A sweeper's suction mouth and two of its brushes hang from one vertical actuator. Please design the cross beam that this actuator hangs on.

Two posts of 30 mm square tube stand on the deck with their centres at x = ±290 mm; their tops are level, and the beam rests on them. In the middle, at x = 0, a steel fork 40 mm wide and 30 mm long is welded under the beam to take the actuator's eye. The actuator pulls straight down with 1,000 N, and 1,500 N at peak, each time the mouth is raised. Water tanks stand on both sides, from x = ±327 outward. The place is inside the body, but damp and dusty. 150 a year.

This is a short beam with its load in the middle. Taken as simply supported over 580 mm, the peak pull gives 1,500 × 580 / 4 = 217,500 N·mm. In a 30 × 30 × 2 tube with a section modulus of about 1,815 mm³, that is 120 MPa, half the yield stress of S235. The welded posts hold the ends and lower it further.

The tube is as wide as the posts, so it sits flush on them and can be welded all round. Cut to 610 mm, it ends level with their outer faces and stays 22 mm clear of each tank. It has no holes: the fork is welded to the flat underside, so the most heavily stressed section stays whole. One square saw cut at each end is all the work before welding and powder coating.

CAD program (FreeCAD, mm):

```python
"""Gantry beam."""

"""Along z from 0, which is the end at x = -305 on the machine; the fork's place, x = 0, is at z = 305, and y points up."""

import FreeCAD as App
import Part
from FreeCAD import Vector

CAGE = (30, 30, 2)
GANTRY_X = 290


def rounded_bar(width, height, radius, length):
    """A bar along z from 0, centred on the axis, with its long edges rounded."""
    bar = Part.makeBox(width, height, length, Vector(-width / 2, -height / 2, 0))
    long_edges = [e for e in bar.Edges if e.BoundBox.ZLength > length / 2]
    return bar.makeFillet(radius, long_edges)


size = CAGE
length = 2 * GANTRY_X + 30

width, height, wall = size
outside = rounded_bar(width, height, 2 * wall, length)
inside = rounded_bar(width - 2 * wall, height - 2 * wall, wall, length)
tube = outside.cut(inside)

result = tube
Part.show(result)
```
